- Lines the rear of an earthed aluminium motor housing where live solder joints of a 200 V winding stand close to the wall.
- Datum: the housing's rear end and the motor axis; z forward, lead at 0°.
- Housing bore: 56 mm. A ramp begins at z 16.0, and the rear bracket's register ends at z 3.4.
- Inside it: a board of 54.8 mm diameter at z 9.6 to 10.8, and a plastic guard of 55.2 mm at z 3.7 to 4.9.
- Live pins stand in pairs, 4.8° to either side of every 30° mark.
- Four cores, a bundle 4.4 mm across, come in through the wall at 0°, z 7.4.
- It goes in from the open rear, after the stator. About 100 °C; 30,000 a year.

Guard and bore leave only 0.4 mm on each side, which rules out a moulded sleeve. Polyester film of 0.25 mm fits, with 0.13 mm left at the guard.

I cut a strip on a steel-rule die and curl it hot, so that it springs out against the bore. It is 12.2 mm wide and lies from z 3.6 to 15.8, 0.2 mm clear of both neighbours.

The film covers 358°, which leaves a seam about 1 mm wide. An overlap would be two films thick and would foul the guard. The seam lies 165° from the lead, midway between two pairs of pins, so no live joint faces bare metal there.

A 4.6 mm hole lets the cores through, 8.4 mm from the front edge.

CAD program (build123d, mm):

```python
"""Bore liner. A turn of polyester film that springs out against the frame's bore, from z = 0 rearward.

z = 0 is the film's front edge, 15.8 forward of the housing's rear end, and the lead's 0° lies at FILM_HOLE_AT.
POWER_Z and FILM_FRONT are counted from the motor's mounting face, 88 forward of that rear end.
"""

import math
from build123d import *

FRAME_BORE = 56
POWER_Z = -80.6
CORES_HOLE = 4.6
FILM_D, FILM_T, FILM_L, FILM_FRONT = FRAME_BORE - 0.04, 0.25, 12.2, -72.2  # the liner between the frame and what is live behind the stack
FILM_WRAP, FILM_HOLE_AT = 358, 164  # degrees; its seam lies between two teeth


def polar(radius, angle):
    return radius * math.cos(math.radians(angle)), radius * math.sin(math.radians(angle))


def section(points):
    """A half section of (diameter, z) points, to revolve about z."""
    with BuildSketch(Plane.XZ) as sketch:
        with BuildLine():
            Polyline(*[(d / 2, z) for d, z in points], close=True)
        make_face()
    return sketch.sketch


with BuildPart() as liner:
    revolve(section([(FILM_D, 0), (FILM_D, -FILM_L), (FILM_D - 2 * FILM_T, -FILM_L), (FILM_D - 2 * FILM_T, 0)]), Axis.Z, FILM_WRAP)
    with BuildSketch(Plane(origin=(0, 0, POWER_Z - FILM_FRONT), z_dir=(*polar(1, FILM_HOLE_AT), 0))):
        Circle(CORES_HOLE / 2)
    extrude(amount=FILM_D, mode=Mode.SUBTRACT)

result = liner.part
```
